- An overhung pivot for a levelling rod on a robot; two per robot, 600 a year.
- Datum: middle of the rod's bearing, z = 0, toward the casting positive.
- Bearing: 30 × 55 × 34, its inner ring to be clamped and still.
- Between bearing and casting: a loose 10 mm spacer ring.
- Casting: face at z = 27, with a socket 30 mm wide and 30 deep. An M10 × 30 screw comes through from behind; its head seats at z = 69.
- On the free side: a circlip with a 48 mm opening, and a cap whose inside ends at z = −25.
- Load: 9 kN across the pin at z = 0, reversing.

The rod's 9 kN acts 27 mm outside the casting, so the pin bends most at the socket's mouth: 9,000 × 27 / 2,650 mm³ = 92 MPa. Toughened 42CrMo4 takes that easily, reversed as it is.

I turn it from bar. A head 38 mm across and 5 mm thick bears on the inner ring only, passes the circlip, and stops 3 mm short of the cap. The journal under the bearing is 30.01 mm for a light press. The rest is 29.98 mm and slides through spacer and socket.

The pin ends 2 mm before the socket's floor. The M10 screw can then pull head, bearing, spacer and casting tight together instead of bottoming. Its thread lies in the socket end, and the tapping drill stops near the mouth, so the most stressed section stays practically solid.

CAD program (CadQuery, mm):

```python
"""Horn pin."""

import cadquery as cq

LEVEL_Z = -205  # plane of the levelling linkage
SLIDE = 0.04
BEARING_FIT = 0.01
ROD_BEARING_BORE, ROD_BEARING_WIDTH = 30, 34
HORN_FACE = 178
PIN_BODY = 38

HORN_SOCKET = 30
RACE = ROD_BEARING_WIDTH / 2
PIN_D, PIN_JOURNAL = ROD_BEARING_BORE - SLIDE / 2, (ROD_BEARING_BORE + BEARING_FIT, RACE - 1)
HORN_GAP = -LEVEL_Z - HORN_FACE
HORN_PIN_END = HORN_GAP + HORN_SOCKET - 2

start = -RACE - 5
chamfer = 0.5
lead_in = 1
size, pitch, thread = 10, 1.5, 22
d = size - pitch
depth = thread + 3 * pitch
journal_d, journal_end = PIN_JOURNAL

# outer corners are chamfered, a tight fit has a lead-in
pin = (
    cq.Workplane("XZ")
    .polyline([
        (0, start),
        (PIN_BODY / 2 - chamfer, start),
        (PIN_BODY / 2, start + chamfer),
        (PIN_BODY / 2, -RACE - chamfer),
        (PIN_BODY / 2 - chamfer, -RACE),
        (journal_d / 2, -RACE),
        (journal_d / 2, journal_end - lead_in),
        (PIN_D / 2, journal_end),
        (PIN_D / 2, HORN_PIN_END - chamfer),
        (PIN_D / 2 - chamfer, HORN_PIN_END),
        (0, HORN_PIN_END),
    ])
    .close()
    .revolve(360, (0, 0, 0), (0, 1, 0))
)

# Drilled holes end in the drill's point; threads stand at their major diameter.
tapped = (
    cq.Workplane("XZ", origin=(0, 0, HORN_PIN_END))
    .polyline([
        (0, 0),
        (size / 2, 0),
        (size / 2, -thread),
        (d / 2, -thread),
        (d / 2, -depth),
        (0, -depth - 0.3 * d),
    ])
    .close()
    .revolve(360, (0, 0, 0), (0, 1, 0))
)

result = pin.cut(tapped)
```
